Three screws hold the side cover of a pool robot, in the middle and 100 mm either side of it, with their heads sunk 1.4 mm below the floor of a shallow recess 270.4 mm long, 14.4 mm high and 1.2 mm deep, but 1.0 mm along its upper edge, where the cover curves away. A strip in the retailer's accent colour has to hide them: it goes on last, by hand, from outside, stays on when the robot rubs along a wall, and may be replaced when a repair shop takes it off. The recess's floor may be pierced anywhere clear of the screws, with 12 mm free behind it, and 60,000 strips a year are wanted for sun and chlorinated water.

A screw would show, so the strip snaps on. It is moulded in coloured ASA with six legs on its back, placed 25, 75 and 122 mm either side of the middle, clear of the screws.

Each leg is 6 mm wide and 1.4 mm thick, with a 0.55 mm barb 8 mm down. Going in, it bends by that much: a strain of 1.5 × 1.4 × 0.55 / 8² = 1.8%, which ASA takes for a few fittings. The cover needs a sleeve for each leg, 6.4 × 2.3 mm inside, that ends 7.95 mm behind the recess's floor; the barb hooks behind that end. Behind the floor alone, which is 1.6 mm thick, the strip would hang loose. Two barbs face up and four down, so the strip cannot shift and unhook them all at once. They are square, so a repair shop levers the strip off and fits a new one.

The strip is 270 × 14 mm, which leaves 0.2 mm all round, and 1.7 mm thick, so it stands 0.5 mm out of the recess, and 0.7 mm along its upper edge. That edge is chamfered by 0.5 mm, so a wall slides over it; the 0.2 mm of square side left along the top runs the way the robot travels. Two slides in the mould form the barbs.

The model, in build123d:

```python
"""Trim strip, drawn in its place on the robot's right side: x points outward, y runs along the strip from its middle, z is up.
The recess's floor is at x = 230.8, and the strip's middle at z = 68."""

import math
from build123d import *

DRAFT = 1
LEG_W, LEG_T, LEG_L, LEG_BARB = 6, 1.4, 8, 0.55  # snap legs of the trims that hide screws
HALF_WIDTH = 232
STRIP_L, STRIP_H, STRIP_Z = 270, 14, 68
STRIP_LEGS = [(side * y, STRIP_Z + up, turn) for side in (-1, 1) for y, up, turn in ((25, -2.5, 180), (75, 2.5, 0), (122, -2.5, 180))]
SIDE = Plane.YZ


def lean(height, degrees=DRAFT):
    return abs(height) * math.tan(math.radians(degrees))


def outline(points, z=0, r=0):
    wire = Wire.make_polygon([(u, v, z) for u, v in points])
    return Face(wire).fillet_2d(r, wire.vertices()).outer_wire() if r else wire


def prism(points, z0, z1, r=0):
    return Solid.extrude(Face(outline(points, z0, r)), (0, 0, z1 - z0))


def block(xs, ys, zs, r=0, draft=0):
    """A box with corners of radius r, sized at zs[0], that narrows by its draft toward zs[1]."""
    (x0, x1), (y0, y1) = sorted(xs), sorted(ys)
    corners = lambda g: [(x0 + g, y0 + g), (x1 - g, y0 + g), (x1 - g, y1 - g), (x0 + g, y1 - g)]
    if not draft:
        return prism(corners(0), *zs, r)
    g = math.copysign(lean(zs[1] - zs[0], abs(draft)), draft)
    return Solid.make_loft([outline(corners(0), zs[0], r), outline(corners(g), zs[1], r and r - g)], ruled=True)


def snap_leg():
    """It stands on z = 0 and points down, with its barb toward +y."""
    side = [(-LEG_T - 0.1, 3), (0.05 - LEG_T, -LEG_L - 3), (-0.5, -LEG_L - 3), (LEG_BARB, -LEG_L - 0.6), (LEG_BARB, -LEG_L), (0, -LEG_L), (0, 3)]
    return SIDE * prism(side, -5, 5) & block(span(LEG_W / 2), span(5), (3, -LEG_L - 3), draft=0.55)


def span(half, middle=0):
    return middle - half, middle + half


def strip_prism(grow, x0, x1):
    return SIDE * block(span(STRIP_L / 2 + grow), span(STRIP_H / 2 + grow, STRIP_Z), (x0, x1), STRIP_H / 2 - 1 + grow)


STRIP_SEAT_X = HALF_WIDTH - 1.2
STRIP_PLACES = [SIDE.location * Pos(y, z, STRIP_SEAT_X) * Rot(0, 0, turn) for y, z, turn in STRIP_LEGS]

with BuildPart() as strip:
    add(strip_prism(0, STRIP_SEAT_X, HALF_WIDTH + 0.5))
    chamfer(faces().sort_by(Axis.X)[-1].edges(), 0.5)
    add([place * snap_leg() & strip_prism(0, 200, HALF_WIDTH) for place in STRIP_PLACES])

result = strip.part
```
